Background: a tube pump's rotor has four 2.5 mm steel needles that roll over eight silicone tubes, four tubes on either side of the middle. The needles are held at both ends and would bend if nothing supported them halfway. This part is that support.

Requirements, from the shaft's axis and the rotor's middle:
- shaft 7.95 mm, with a flat 0.5 mm deep and 4 mm long at the middle;
- needles evenly spaced on a 10 mm radius, the flat pointing midway between two of them;
- each needle rolls in a bought bush, 4.5 mm outside and 5 mm long;
- up to 44 N from each of two needles at a time, and about 0.12 N m of drive;
- the end supports' faces are 32 mm away on both sides, and the tubes need 27 mm of that;
- a fixed beam passes 16 mm from the axis;
- the tubes must not cross from one side to the other;
- 500 a year.

I turn it from acetal: tubes may rub along its sides, and the bushes do the running, so nothing harder is needed. The bushes see 44 / (2.5 x 5) = 3.5 MPa.

At 30 mm diameter it clears the beam by 1 mm and stands 3.75 mm above the needles' outer line, which keeps the tubes in their bays. It is 8 mm thick, enough to bury the 5 mm bushes, and leaves 28 mm a side for the tubes. The rims are chamfered 0.5 mm.

Four 4.5 mm holes are reamed right through, so the needles can be threaded from one end. They leave 3.75 mm of wall to the shaft and 2.75 to the rim. An M3 set screw runs in from the rim onto the shaft's flat, midway between two needles and 3.3 mm clear of their holes. It carries the torque and sets the disc's angle and place.

CAD program (build123d, mm):

```python
"""Middle disc."""

from build123d import *

SHAFT_D = 8
DISC_D = 30
DISC_T = 8
NEEDLES = 4
NEEDLE_R = 10
NEEDLE_BUSH_D = 4.5
UP = (0, 0, 1)
RIGHT = (1, 0, 0)
BELOW = (Align.CENTER, Align.CENTER, Align.MAX)
CUT = Mode.SUBTRACT


def at(point, axis=UP, x=None):
    return Location(Plane(origin=point, z_dir=axis, x_dir=x))


def holes(places, d, depth):
    with Locations(*places):
        Cylinder(d / 2, depth, align=BELOW, mode=CUT)


needle_depth = DISC_T

with BuildPart() as disc:
    Cylinder(DISC_D / 2, DISC_T)
    chamfer(disc.edges().filter_by(GeomType.CIRCLE), 0.5)
    Hole(SHAFT_D / 2)
    with Locations((0, 0, DISC_T / 2)), PolarLocations(NEEDLE_R, NEEDLES, 180 / NEEDLES):
        Cylinder(NEEDLE_BUSH_D / 2, needle_depth, align=BELOW, mode=CUT)  # seats of the bushes that the needles roll in
    holes([at((DISC_D / 2, 0, 0), RIGHT)], 3, DISC_D / 2)

result = disc.part
```
